A robot's shoulder reducer sits in an open pocket in the side of a cast cheek. Design what closes it. Technicians take it off to grease the reducer, so it must come away from outside.

Datum: the shoulder axis, and the cheek's flat rim. The rim's outline is two arcs joined by tangents: radius 76.5 about the axis, and radius 55.5 about a point 84 below. M4 threads, 9 deep, are at ±14 sideways, 62 above and 74 below the axis.

Inside, the reducer's screw heads stand 7.5 proud of the rim, within a 110 mm circle. A 12 mm stop pin, with a tapped 6 mm hole in its end, lies at 47 forward and 47 below, its end 1 proud. It is pressed in, but must not be able to creep out by more than 1 mm.

Soft caps with 8.3 mm pegs will hide the screws. IP40, indoors, 1,000 a year.

The cover is a shallow ABS shell that follows the rim, flush with its edge: the program takes 0.5 off the cheek's 77 and 56, as the casting's draft does. Its height is worked from the reducer: 7.5 for the screw heads, 1 of air and a 2.5 wall make 11 mm. The sides have 1.5° of draft and the outer edge is rounded 4.5.

Each M4 screw sits in a moulded well with a 3 mm floor, so its head lies well below the surface. The wells are 7.8 mm across at the floor, so the caps' soft 8.3 mm pegs grip in them. Their outer walls still clear the reducer's 110 mm circle.

A tube, 8 mm outside and 5.4 inside, stands down from the roof to 0.5 above the stop pin. It is set 2.5 toward the shoulder axis, and still meets the pin's solid rim beside the tapped hole. The hole does not call for that: a centred tube would bear on 1 mm of solid all round it. If the pin creeps, it stops there.

The model, in CadQuery:

```python
"""Left shoulder cover. The origin is on the shoulder axis, in the arm's middle plane; x is forward, y out of the cheek, z up. The rim is at y = 101."""

import math
import cadquery as cq


def sin(angle):
    return math.sin(math.radians(angle))


def cos(angle):
    return math.cos(math.radians(angle))


DRAFT = 1.5
FLOAT = 0.5
COVER_WALL = 2.5
CLEAR = {2.5: 2.9, 3: 3.4, 4: 4.5, 5: 5.5, 6: 6.6, 8: 9}
HEAD = {2.5: 4.5, 3: 5.5, 4: 7, 5: 8.5, 6: 10, 8: 13}
CHEEK = (77, 56, 84)
CHEEK_RIM = 101
CHEEK_OUT = 112
COVER_PADS = [(0, 62), (0, -74)]
CAP_SCREWS = [(14, 0), (-14, 0)]  # on the left the pads are caps, each over two of the cover's screws
LEFT_COVER_HOLES = [(u + a, v + b) for u, v in COVER_PADS for a, b in CAP_SCREWS]
HUB_HALF = 70
STOP_RADIUS, STOP_ANGLE, STOP_LENGTH, STOP_REACH = 66.5, -45, 40, 8
PIN_KEEPER = (8, 5.4, 2.5)  # outside, inside, offset from the pin toward the axis


def left(y):
    """A workplane that looks along +Y; its local coordinates are (z, x)."""
    return cq.Workplane("ZX", origin=(0, y, 0))


def discs(y, diameter, points, height, draft):
    """Drafted round prisms, raised from y at points (x, z)."""
    return left(y).pushPoints([(v, u) for u, v in points]).circle(diameter / 2).extrude(height, taper=draft)


def teardrop(y, large, small, apart, inset, height, edge):
    """Two circles, the small one below, joined by their tangents; raised with draft and a rounded far edge."""
    lean = math.degrees(math.asin((large - small) / apart))
    a, b = large - inset, small - inset
    return (
        left(y)
        .moveTo(-a * sin(lean), -a * cos(lean))
        .threePointArc((a, 0), (-a * sin(lean), a * cos(lean)))
        .lineTo(-apart - b * sin(lean), b * cos(lean))
        .threePointArc((-apart - b, 0), (-apart - b * sin(lean), -b * cos(lean)))
        .close()
        .extrude(height, taper=DRAFT)
        .faces(">Y")
        .edges()
        .fillet(edge)
    )


def screw_wells(body, y, points, size, floor, skin):
    """Moulded bosses that sink a cover's screws to floor above its seat."""
    return (
        body.union(discs(y, HEAD[size] + 5, points, 60, -0.5).intersect(skin))
        .cut(discs(y + floor, HEAD[size] + 0.8, points, 60, -0.7))
        .cut(discs(y, CLEAR[size], points, floor, -1))
    )


def pin_keeper(body, skin):
    """A moulded tube over the end of a stop pin, which so lies between it and the floor of its groove"""
    outside, inside, inward = PIN_KEEPER
    radius = STOP_RADIUS - inward
    at = [(radius * cos(STOP_ANGLE), radius * sin(STOP_ANGLE))]
    seat = HUB_HALF + STOP_LENGTH - STOP_REACH
    tube = discs(seat + FLOAT, outside, at, 12, -1).cut(discs(seat + FLOAT, inside, at, 12, 1))
    return body.union(tube.intersect(skin))


def make_left_shoulder_cover():
    """Screwed from outside, to reach the J2 reducer's ring screws, nipple and drain; two caps hide its screws"""
    skin = teardrop(CHEEK_RIM, *CHEEK, 0.5, CHEEK_OUT - CHEEK_RIM, 4.5)
    cavity = teardrop(
        CHEEK_RIM - 1, *CHEEK, 0.5 + COVER_WALL, CHEEK_OUT - CHEEK_RIM - COVER_WALL + 1, 4.5 - COVER_WALL
    )
    cover = skin.cut(cavity)
    cover = screw_wells(cover, CHEEK_RIM, LEFT_COVER_HOLES, 4, 3, skin)
    return pin_keeper(cover, skin)


result = make_left_shoulder_cover()
```
